- Closes the gear train of a 10 mm thick wing servo and carries the upper end of its output. Mass counts: the whole servo may weigh 35 g.
- Datum: centre of the 30 x 10 mm joint face, z up. The output face is at z 8.
- Output at x 8.7: two bearings 5 x 8 x 2 mm, from z 3.5 to 7.5, with up to 266 N on the pair. A 5 mm shaft passes out.
- Gear pins: 1 mm at x -2.8, reaching z 1.6; 1.5 mm at x 2.7, reaching z 5.6. Shims on them end at z 0.27 and 3.5.
- Output gear: 8.8 mm across, up to z 3.32.
- Fourth gear, on the thick pin: pinion 4.3 mm across, up to z 3.32; wheel 8.45 mm, up to z -0.11. Third gear, on the thin pin: pinion 3.65 mm across, up to z 0.09.
- Section below: round pilot 8.36 mm at x -8.4 and two lips, 8.96 mm over their outer faces, at x 5.7, all 1.2 mm high.
- Four M1.6 screws on 27 x 7 mm; heads 2.8 x 1.1 mm, not proud.
- Wing frame: M2.5 screws at x ±18, z 4; 2.5 mm slots.
- 4,000 a year.

The bearing seat and pin holes set the tooth contact, so they are finished in one set-up in a milled 6061-T6 block, to a position zone of 0.024 mm.

Both bearings press into a 7.99 mm seat from below. Its wall is 1 mm thick at the broad sides, but thins to about 0.35 mm near the top, beside two of the screw recesses. The load is low: the lead-in and the undercut leave 3.1 mm of the seat's depth to bear, and 266 N over 8 x 3.1 mm is only 11 MPa. A relief behind the seat keeps the shoulder off the inner ring, and an undercut lets the reamer finish the full depth.

The chamber is 9 mm wide. It is only 0.27 mm deep over the thin pin, which leaves solid metal to hold that pin, and 3.5 mm deep over the last gear. The pins are a slip fit, 0.002 mm loose, so the cover lifts off. The 8.4 mm pilot pocket runs 7 mm deep, which also removes nearly 1 g.

Corner recesses 1.2 mm deep sink the screw heads. The 2 mm tabs are part of the block.

The part in FreeCAD (millimetres):

```python
"""Gear cover. Origin: the middle of its joint face."""

import FreeCAD as App
import Part
from FreeCAD import Vector

CASE_L, CASE_W, CASE_R = 30, 10, 0.9
COVER_H = 8
EDGE = 0.2  # chamfer on handled edges
LEAD_IN = 0.3  # chamfer where one piece enters another
TAB_REACH, TAB_T, TAB_R, TAB_HOLE, TAB_PITCH, TAB_CHAMFER = 6, 2, 1.5, 3, 36, 0.15
SCREW_X, SCREW_Y = 13.5, 3.5
RECESS_R, RECESS_DEPTH = 1.5, 1.2
SCREW_CLEAR = 1.7
CENTRES = (5.1, 5.5, 5.5, 5.5, 6)
FACES = (0.6, 0.6, 0.9, 2, 3.25)  # at stall the steel flanks bear 2280 MPa at most, at the rated torque 1130
PINION_PROUD = (0, 0, 0.2, 0)  # the third pinion holds the cover's web off the fourth wheel
PIN_D, PIN_L, PIN_LEAD, PIN_END_ROOM, CHIP_ROOM = (1, 1.5), (7.8, 11.8), 0.15, 0.3, 0.8  # pins A and B
BEARING_PRESS = 0.01
COVER_PLAY = 0.002
SHIM_T = 0.15
END_FLOAT = 0.03
OUTPUT_X, DECK_Z, MOTOR_Z = 8.7, -4.9, -6.2  # the pins stand level with the motor's face
PIN_X = (OUTPUT_X - CENTRES[4] - CENTRES[3], OUTPUT_X - CENTRES[4])
STAGE_GAP = SHIM_T + END_FLOAT
STAGE_Z = [DECK_Z + SHIM_T + sum(FACES[:k]) + k * STAGE_GAP for k in range(len(FACES))]
PINION_L = [FACES[k] + STAGE_GAP + FACES[k + 1] + PINION_PROUD[k] for k in range(4)]
WEB_Z, CEILING_Z = (STAGE_Z[k] + PINION_L[k] + STAGE_GAP for k in (2, 3))  # the cover over the third and fourth gears
COVER_HOLES = [(x, d + COVER_PLAY, mouth, MOTOR_Z + length + PIN_END_ROOM) for x, d, mouth, length in zip(PIN_X, PIN_D, (WEB_Z, CEILING_Z), PIN_L)]
UPPER_BEARING = (5, 8, 2)
UPPER_SEAT_D = UPPER_BEARING[1] - BEARING_PRESS
UPPER_SEAT_Z = CEILING_Z + 2 * UPPER_BEARING[2]
CHAMBER_W, CHAMBER_X, CHAMBER_LEAD, SHAFT_HOLE = 9, 4, 0.15, 5.2
UPPER_RELIEF_D = 6.6
UPPER_RELIEF_H = 0.1
RUN_OUT_DEPTH, RUN_OUT_W = 0.1, 0.6  # an undercut at the foot of the bearing seat, for its reamer
PILOT_X, PILOT_D, PILOT_DEPTH = -8.4, 8.4, 7  # a pilot at the motor end locates the cover, and two lips clock it
SCREW_PLACES = [(sx * SCREW_X, sy * SCREW_Y) for sx in (-1, 1) for sy in (-1, 1)]


def pilot_for(diameter):
    """The stock drill that leaves about 0.07 a side for the sizing broach."""
    return round(20 * (diameter - 0.14)) / 20


def rounded_box(length, width, height, radius, centre, axis):
    """A box on its base centre, with its edges along the axis rounded."""
    box = Part.makeBox(length, width, height, centre - Vector(length / 2, width / 2, 0))
    edges = [e for e in box.Edges if abs(e.tangentAt(e.FirstParameter).dot(axis)) > 0.999]
    return box.makeFillet(radius, edges)


def chamber_outline(from_x):
    r = CHAMBER_W / 2
    return Part.Face(Part.Wire([
        Part.LineSegment(Vector(from_x, -r, 0), Vector(OUTPUT_X, -r, 0)).toShape(),
        Part.Arc(Vector(OUTPUT_X, -r, 0), Vector(OUTPUT_X + r, 0, 0), Vector(OUTPUT_X, r, 0)).toShape(),
        Part.LineSegment(Vector(OUTPUT_X, r, 0), Vector(from_x, r, 0)).toShape(),
        Part.Arc(Vector(from_x, r, 0), Vector(from_x - r, 0, 0), Vector(from_x, -r, 0)).toShape(),
    ]))


X_TOTAL = CASE_L + 2 * TAB_REACH
cover = rounded_box(CASE_L, CASE_W, COVER_H, CASE_R, Vector(0, 0, 0), Vector(0, 0, 1))
tabs = Part.makeBox(X_TOTAL, TAB_T, COVER_H, Vector(-X_TOTAL / 2, -TAB_T / 2, 0))
cover = cover.fuse(tabs).removeSplitter()

for sx in (-1, 1):  # recesses for the screw heads
    for sy in (-1, 1):
        corner = Vector(sx * CASE_L / 2, sy * CASE_W / 2, COVER_H - RECESS_DEPTH)
        cover = cover.cut(rounded_box(4 * RECESS_R, 4 * RECESS_R, RECESS_DEPTH, RECESS_R, corner, Vector(0, 0, 1)))
cover = cover.removeSplitter()
top = max(cover.Faces, key=lambda f: f.CenterOfMass.z)
cover = cover.makeChamfer(EDGE, top.Edges)

# the tabs' round corners and holes
cover = cover.common(rounded_box(X_TOTAL, 2 * CASE_W, COVER_H, TAB_R, Vector(0, 0, 0), Vector(0, 1, 0)))
for x in (-TAB_PITCH / 2, TAB_PITCH / 2):
    cover = cover.cut(Part.makeCylinder(TAB_HOLE / 2, TAB_T, Vector(x, -TAB_T / 2, COVER_H / 2), Vector(0, 1, 0)))
    for side in (-1, 1):
        cover = cover.cut(Part.makeCone(TAB_HOLE / 2 + TAB_CHAMFER, TAB_HOLE / 2, TAB_CHAMFER,
                                        Vector(x, side * TAB_T / 2, COVER_H / 2), Vector(0, -side, 0)))

cover = cover.cut(chamber_outline(PIN_X[0]).extrude(Vector(0, 0, WEB_Z)))  # room over the third gear and the fourth wheel
cover = cover.cut(Part.makeCylinder(PILOT_D / 2, PILOT_DEPTH, Vector(PILOT_X, 0, 0)))  # takes the pilot
cover = cover.cut(chamber_outline(CHAMBER_X).extrude(Vector(0, 0, CEILING_Z)))  # chamber of the last stage
cover = cover.removeSplitter()
joint = min(cover.Faces, key=lambda f: f.CenterOfMass.z)
mouth_edges = [e for w in joint.Wires if not w.isSame(joint.OuterWire) for e in w.Edges]
cover = cover.makeChamfer(CHAMBER_LEAD, mouth_edges)

for x, diameter, mouth, floor in COVER_HOLES:  # each pilot runs on past the broach, to take its chips
    place = Vector(x, 0, mouth)
    cover = cover.cut(Part.makeCylinder(diameter / 2, floor - mouth, place))
    cover = cover.cut(Part.makeCone(diameter / 2 + PIN_LEAD, diameter / 2, PIN_LEAD, place))
    cover = cover.cut(Part.makeCylinder(pilot_for(diameter) / 2, floor + CHIP_ROOM - mouth, place))

seat = Vector(OUTPUT_X, 0, CEILING_Z)  # seat of both upper bearings
cover = cover.cut(Part.makeCylinder(UPPER_SEAT_D / 2, UPPER_SEAT_Z - CEILING_Z, seat))
cover = cover.cut(Part.makeCylinder(UPPER_RELIEF_D / 2, UPPER_SEAT_Z - CEILING_Z + UPPER_RELIEF_H, seat))
cover = cover.cut(Part.makeCylinder(SHAFT_HOLE / 2, COVER_H - CEILING_Z, seat))
cover = cover.cut(Part.makeCylinder(UPPER_SEAT_D / 2 + RUN_OUT_DEPTH, RUN_OUT_W, Vector(OUTPUT_X, 0, UPPER_SEAT_Z - RUN_OUT_W)))
cover = cover.cut(Part.makeCone(UPPER_SEAT_D / 2 + LEAD_IN, UPPER_SEAT_D / 2, LEAD_IN, seat))

for x, y in SCREW_PLACES:
    cover = cover.cut(Part.makeCylinder(SCREW_CLEAR / 2, COVER_H, Vector(x, y, 0)))

result = cover.removeSplitter()
Part.show(result)
```
